- The part joins a balancer's drawbar to the rod end that pulls on a robot's lower arm.
- Datum: the rod end's end face, z = 0, which is also where the bar's end comes.
- Rod end: M45 × 1.5 thread, open at z = 0, with a flat floor 46 mm down.
- Drawbar: 40 mm in diameter, with an M30 × 2 thread 44 mm deep in its end.
- Pull: 21 to 45 kN, changing with every swing of the arm and never reversing.
- Neither thread may work loose, and there is no room for a lock nut outside.
- Indoors, lightly greased. 400 a year.

Two different threads have to meet end to end and stay tight under a pulsing pull, so I turn one double stud from 42CrMo4, bought at 30 HRC. It needs no heat treatment afterwards.

The M45 end is 46 mm long and bottoms on the rod end's floor, which locks that thread. Its other face comes flush with the rod end and serves as a shoulder for the drawbar. The M30 end reaches 40 mm into a 44 mm thread, so the bar tightens on the shoulder and not on the bottom of its hole.

Between the threads is a neck 5 mm long and 27.2 mm in diameter, where the M30 thread runs out. It is the thinnest section: 45,000 N over 581 mm² is 77 MPa. Chamfers start both threads.

CAD program (build123d, mm):

```python
"""Drawbar stud."""

import math
from collections import namedtuple
from build123d import *

def corners_of(width, depth, x=0, y=0):
    return [(x + i * width / 2, y + j * depth / 2) for i, j in ((-1, -1), (1, -1), (1, 1), (-1, 1))]


DRILL_POINT, JIG_POINT = 0.18, 0.3  # length of a 140 and a 118 degree point, in diameters
Holes = namedtuple("Holes", "face spots kind d depth through sink_d sink pitch point", defaults=[DRILL_POINT])
Flat = namedtuple("Flat", "face width depth height")  # a rectangular floor
FLAT_CORNER = 40
EYE_THREAD = 45
EYE_STUD = 46
BAR_THREAD = 30
BAR_STUD = 40
DRAWBAR_STUD = [(0, -EYE_STUD), (EYE_THREAD / 2, -EYE_STUD, 1.5), (EYE_THREAD / 2, 0, 1.5), (13.6, 0), (13.6, 5), (BAR_THREAD / 2, 5), (BAR_THREAD / 2, BAR_STUD, 2), (0, BAR_STUD)]  # tight on the rod end's floor and on the bar's end


def rounded_off(corners):
    """An outline with its chamfers and radii worked out: (u, v, radius of the arc that ends here; positive turns left)."""
    points = []
    for before, corner, after in zip([corners[-1], *corners], corners, [*corners[1:], corners[0]]):
        at, size = Vector(*corner[:2]), corner[2] if len(corner) > 2 else 0
        if not size:
            points.append((at.X, at.Y, 0))
            continue
        back, ahead = ((Vector(*other[:2]) - at).normalized() for other in (before, after))
        reach = size if size > 0 else -size / math.tan(math.acos(back.dot(ahead)) / 2)
        start, end = at + back * reach, at + ahead * reach
        points += [(start.X, start.Y, 0), (end.X, end.Y, 0 if size > 0 else math.copysign(size, ahead.cross(back).Z))]
    return points


def sketch(corners, place=Plane.XY):
    points = rounded_off(corners)
    with BuildSketch() as drawn:
        with BuildLine():
            for start, end in zip([points[-1], *points], points):
                if end[2]:
                    RadiusArc(start[:2], end[:2], -end[2])
                else:
                    Line(start[:2], end[:2])
        make_face()
    return place * drawn.sketch.face()


def section(corners, place=Location()):
    return place * sketch(corners, Plane.XZ)


def axis_of(place):
    return Axis(place.position, Plane(place).z_dir)


def spin(corners, place=Location(), mode=Mode.ADD):
    """Revolves a half section about the z axis of a place."""
    return revolve(section(corners, place), axis_of(place), mode=mode)


def pilot_drill(holes):
    """Diameter and full depth of the drill that comes first."""
    d = {"tap": round(holes.d - holes.pitch + 0.01, 1), "ream": round(holes.d) - (0.2 if holes.d <= 13 else 0.5), "drill": holes.d}[holes.kind]
    return d, holes.depth + (0 if holes.through else {"tap": 2 * holes.pitch, "ream": int(holes.point != JIG_POINT), "drill": 0}[holes.kind])


def hole_section(holes):
    radius, (drill, depth) = holes.d / 2, pilot_drill(holes)
    mouth = [(0, 1), (holes.sink_d / 2, 1), (holes.sink_d / 2, -holes.sink), (radius, -holes.sink)] if holes.sink else [(0, 1), (radius, 1)]
    if holes.through:
        return [*mouth, (radius, -depth), (0, -depth)]
    step = [(drill / 2, -holes.depth), (drill / 2, -depth)] if depth > holes.depth else []
    return [*mouth, (radius, -holes.depth), *step, (0, -depth - holes.point * drill)]


def machine(*features):
    """Cuts seats, flats and holes into the part that is being built."""
    for feature in features:
        if isinstance(feature, Holes):
            tool = spin(hole_section(feature), mode=Mode.PRIVATE).solid()
            add([feature.face * Pos(x, y, 0) * tool for x, y in feature.spots], mode=Mode.SUBTRACT)
        elif isinstance(feature, Flat):
            floor = sketch([(x, y, -FLAT_CORNER) for x, y in corners_of(feature.width, feature.depth)], feature.face)
            extrude(floor, feature.height, dir=Plane(feature.face).z_dir, mode=Mode.SUBTRACT)
        else:
            face, radius, height, _, lead = feature
            spin([(0, 0), (radius, 0), *[(radius, height - lead)] * bool(lead), (radius + lead, height), (0, height)], face, Mode.SUBTRACT)


def turned(corners, *holes):
    with BuildPart() as part:
        revolve(section(corners), Axis.Z)
        machine(*holes)
    return part.part


result = turned(DRAWBAR_STUD)
```
